This plate is the floor of an indoor delivery robot and carries all the rest, with its underside 92 mm up. From the middle of the drive axle (x across, y rearward), casters sit under it at (±130, ±175), each on four M5 screws in a 46 mm square; any one may bear 160 N, and its wheel trails 24 mm from the swivel. Wheels 165 in diameter and 44 wide rise through it at x ±185. Their 20 mm arms swing at x ±140 from brackets at y -100, which must keep the wheels parallel, and spring towers stand at (±101, ±23). A battery of 120 x 245 hangs through it, centred at y 77.5. M6 posts stand at (±88, -70) and (±108, 47). Trays, skirt, boards, computer, lidar and brackets screw on with M3 to M6, and leads pass down. The shell leaves 440 x 525. We need 3,000 a year.

One flat plate can take every fitting, so I laser-cut it from S235, drill and tap it in a jig, and zinc plate it.

The strip beside the battery is the weak spot. At the rear post it is 57 mm wide, less about 10 mm for the post's hole and a tray screw's. With its wheel trailing, a caster's 160 N acts 152 mm away: 24.3 N m on 47 x 5² / 6 = 196 mm³ gives 124 MPa. Further forward the notch for the motor leads narrows the strip to 35 mm, less 5 mm for a tray screw's hole. The moment fades toward the front post, but even taken whole it gives 195 MPa there, on 30 x 5² / 6 = 125 mm³, against a yield of 235 MPa. At 3 mm the rear post's section alone would see about 345 MPa, past yield. The 5 mm also gives an M5 screw six threads, so most fittings need no nuts.

The battery opening is 130 x 255, which leaves 5 mm all round. Open notches clear the wheels' inner faces by 7 mm and step inward for the arms and motor leads. Each pivot bracket gets two 4 mm pin holes, 40 mm apart, which fix its angle better than screws in clearance holes. Ten 12 mm holes let leads through.

CAD program (CadQuery, mm):

```python
"""Chassis plate."""

import math
import cadquery as cq

SIDES = (1, -1)  # left, right
BODY_ROWS = [
    (-266, 50, 266, 50, 223, 3.8),
    (-269, 150, 269, 150, 226, 3.8),
    (-270, 250, 269, 250, 229, 3.8),
    (-259, 410, 267, 410, 229.5, 3.8),
    (-244, 580, 261, 580, 229.5, 3.8),
    (-229, 720, 254, 730, 229.5, 3.8),
    (-220, 810, 245, 880, 227, 3.8),
    (-213, 848, 190, 975, 223, 3.7),
]
LIDAR_Y = -212
CLEAR = {3: 3.4, 4: 4.5, 5: 5.5, 6: 6.6}
STANDOFF_HOLE = 4.2
SHEET = 2
CHASSIS_Z = 92
CHASSIS_T = 5
FRAME_X = 202
REAR_WEB_Y = 151
FRONT_POST, REAR_POST = (88, -70), (108, 47)
TRAY_SCREW_X = 76
MOTOR_LEAD_X, MOTOR_LEAD_W = 100, 28
LEAD_WAY_D = 12
BATTERY = (120, 245, 100)
BATTERY_Y = 77.5
TRACK = 370
RIM_W = 36
HUB_COVER_T = 4
WHEEL_GAP = 7  # from each hub cover to the chassis and to the skirt
ARM_X = 140
ARM_T = 20
PIVOT_Y = -100
CLEVIS_GAP = ARM_T + 3
CLEVIS_LEG = 12
CLEVIS_PIN, CLEVIS_PIN_X = (4, 12), (0, -40)
TOWER_W = 64
CASTER_AT = (130, 175)
CASTER_HOLES = 46
CHASSIS = cq.Plane.XY(origin=(0, 0, CHASSIS_Z))


def grid(dx, dy, x=0, y=0):
    """The corners of a hole pattern about a point, or its two ends if one spacing is 0."""
    return [(x + u, y + v) for u in sorted({dx / 2, -dx / 2}) for v in sorted({dy / 2, -dy / 2})]


def both(points):
    """Half an outline, and its mirror image back to the start."""
    return [*points, *((-x, y) for x, y in reversed(points) if x)]


def on_sides(points):
    """Points on the left, and the same on the right."""
    return [(s * x, y) for x, y in points for s in SIDES]


def on_corners(points):
    """Points at the rear left, and the same at all four corners."""
    return on_sides([(x, e * y) for x, y in points for e in (-1, 1)])


RING_STEPS = 20


def half_ring(row):
    """Points of a superellipse from its front round the left to its rear, and one more at each end."""
    front, rear, half, n = row[0], row[2], row[4], row[5]
    points = []
    for k in range(-1, RING_STEPS + 2):
        s, c = math.sin(math.pi * k / RING_STEPS), math.cos(math.pi * k / RING_STEPS)
        q = (abs(s) ** n + abs(c) ** n) ** (-1 / n)
        points.append((half * q * s, (front + rear) / 2 + (front - rear) * (q * c / 2)))
    return points


def body_rings():
    """The body's rings, faired into one even run."""
    rows = BODY_ROWS
    for _ in range(2):
        mids = [[(u + v) / 2 for u, v in zip(a, b)] for a, b in zip(rows, rows[1:])]
        kept = [[(u + 6 * v + w) / 8 for u, v, w in zip(*three)] for three in zip(rows, rows[1:], rows[2:])]
        rows = [rows[0], *(row for pair in zip(mids, [*kept, rows[-1]]) for row in pair)]
    return rows


def plan(z, inset):
    """The body's outline at a height, moved inward, as a chain of arcs."""
    rows = body_rings()
    a, b = next((a, b) for a, b in zip(rows, rows[1:]) if b[1] > z)
    ring = half_ring([u + (v - u) * (z - a[1]) / (b[1] - a[1]) for u, v in zip(a, b)])
    moved = []
    for q, p, r in zip(ring, ring[1:], ring[2:]):
        dx, dy = r[0] - q[0], r[1] - q[1]
        length = math.hypot(dx, dy)
        moved.append((round(p[0] - dy / length * inset, 1), round(p[1] + dx / length * inset, 1)))
    points = both(moved)
    points.append(points[0])
    outline = cq.Workplane("XY", origin=(0, 0, z)).moveTo(*points[0])
    for k in range(0, len(points) - 1, 2):
        outline = outline.threePointArc(points[k + 1], points[k + 2])
    return outline.close()


WEB_X = FRAME_X + SHEET
CLEVIS_PINS = on_sides([(ARM_X + x, PIVOT_Y) for x in CLEVIS_PIN_X])
CLEVIS_SCREWS = on_sides(grid(CLEVIS_GAP + CLEVIS_LEG, 0, ARM_X, PIVOT_Y))
TOWER_SCREWS = on_sides(grid(0, (TOWER_W + MOTOR_LEAD_W) / 2, 101, 0))
CASTER_SCREWS = on_corners(grid(CASTER_HOLES, CASTER_HOLES, *CASTER_AT))
TRAY_SCREWS = on_sides([(TRAY_SCREW_X, y) for y in (50, 180, -28)])
BATTERY_SCREWS = on_sides([(TRAY_SCREW_X, y) for y in (-5, 160)])
STAND_SCREWS = grid(100, 30, 0, LIDAR_Y)
COMPUTER_SCREWS = grid(156, 60, 0, -133)
CARRIER_Y = 221
DOCK_SCREWS = grid(112, 0, 0, CARRIER_Y)
SKIRT_POINTS = [(35, -250), (200, -130), (203, 105), (35, 250)]
SKIRT_SCREWS = on_sides(SKIRT_POINTS)
EYE_LEADS = on_corners([(104, 243)])
STRIP_LEADS = [(0, -247), (0, 247)]
COVER_FOOT_SCREWS = on_sides(grid(13, 0, 80, -248 + 17))
SKIN_ANGLE_SCREWS = on_sides(grid(0, 13, WEB_X - 17, -108))
FOOT_ANGLE_SCREWS = on_sides(grid(0, 13, FRAME_X - 17, REAR_WEB_Y))
POSTS = on_sides([FRONT_POST, REAR_POST])
WHEEL_DRIVER_STANDOFFS = on_sides(grid(60, 144, 120, 140))
LAMP_X, LAMP_Y = 168, 212
LAMP_COS, LAMP_SIN = math.cos(math.radians(47)), math.sin(math.radians(47))
LAMP_STANDOFFS = on_corners([(LAMP_X + u * LAMP_COS, LAMP_Y - u * LAMP_SIN) for u in (-24, 24)])
LAMP_PLUGS = on_corners([(LAMP_X - 3 * LAMP_SIN, LAMP_Y - 3 * LAMP_COS)])
LEAD_WAYS = EYE_LEADS + STRIP_LEADS + LAMP_PLUGS


def chassis_holes():
    """Diameters and places; the first two are threads."""
    m4 = STAND_SCREWS + COMPUTER_SCREWS + DOCK_SCREWS + SKIN_ANGLE_SCREWS + FOOT_ANGLE_SCREWS
    m5 = TRAY_SCREWS + BATTERY_SCREWS + SKIRT_SCREWS + CASTER_SCREWS + TOWER_SCREWS
    return [
        (4, m4),
        (5, m5),
        (STANDOFF_HOLE, WHEEL_DRIVER_STANDOFFS + LAMP_STANDOFFS),
        (CLEAR[4], COVER_FOOT_SCREWS),
        (CLEAR[6], POSTS + CLEVIS_SCREWS),
        (LEAD_WAY_D, LEAD_WAYS),
        (CLEVIS_PIN[0], CLEVIS_PINS),
    ]


def figure(points):
    """A polygon as thick as the chassis; a third number rounds that corner."""
    body = cq.Workplane(CHASSIS).polyline([p[:2] for p in points]).close().extrude(CHASSIS_T)
    for p in points:
        if len(p) > 2:
            corner = cq.selectors.NearestToPointSelector((p[0], p[1], CHASSIS_Z + CHASSIS_T / 2))
            body = body.edges("|Z").edges(corner).fillet(p[2])
    return body


inner, wheel = ARM_X - ARM_T / 2 - 8, (TRACK - RIM_W) / 2 - HUB_COVER_T - WHEEL_GAP
half = MOTOR_LEAD_W / 2
notch = [(240, -94), (wheel + 12, -94, 6), (wheel, -80, 6), (wheel, -50, 3), (inner, -50, 5)]
notch += [(inner, -half, 3), (MOTOR_LEAD_X, -half, 6), (MOTOR_LEAD_X, half, 6), (inner, half, 3)]
notch += [(inner, 57, 5), (wheel, 57, 3), (wheel, 90, 6), (240, 90)]

wheel_notch = figure(notch)
battery_opening = (
    cq.Workplane(CHASSIS)
    .center(0, BATTERY_Y)
    .rect(BATTERY[0] + 10, BATTERY[1] + 10)
    .extrude(CHASSIS_T)
    .edges("|Z")
    .fillet(4)
)
dock_slot = cq.Workplane(CHASSIS).center(0, CARRIER_Y).slot2D(60, 12).extrude(CHASSIS_T)

plate = (
    plan(CHASSIS_Z, 8)
    .extrude(CHASSIS_T)
    .cut(wheel_notch)
    .cut(wheel_notch.mirror("YZ"))
    .cut(battery_opening)
    .cut(dock_slot)
)
for d, places in chassis_holes():
    plate = plate.cut(cq.Workplane(CHASSIS).pushPoints(places).circle(d / 2).extrude(CHASSIS_T))

result = plate
```
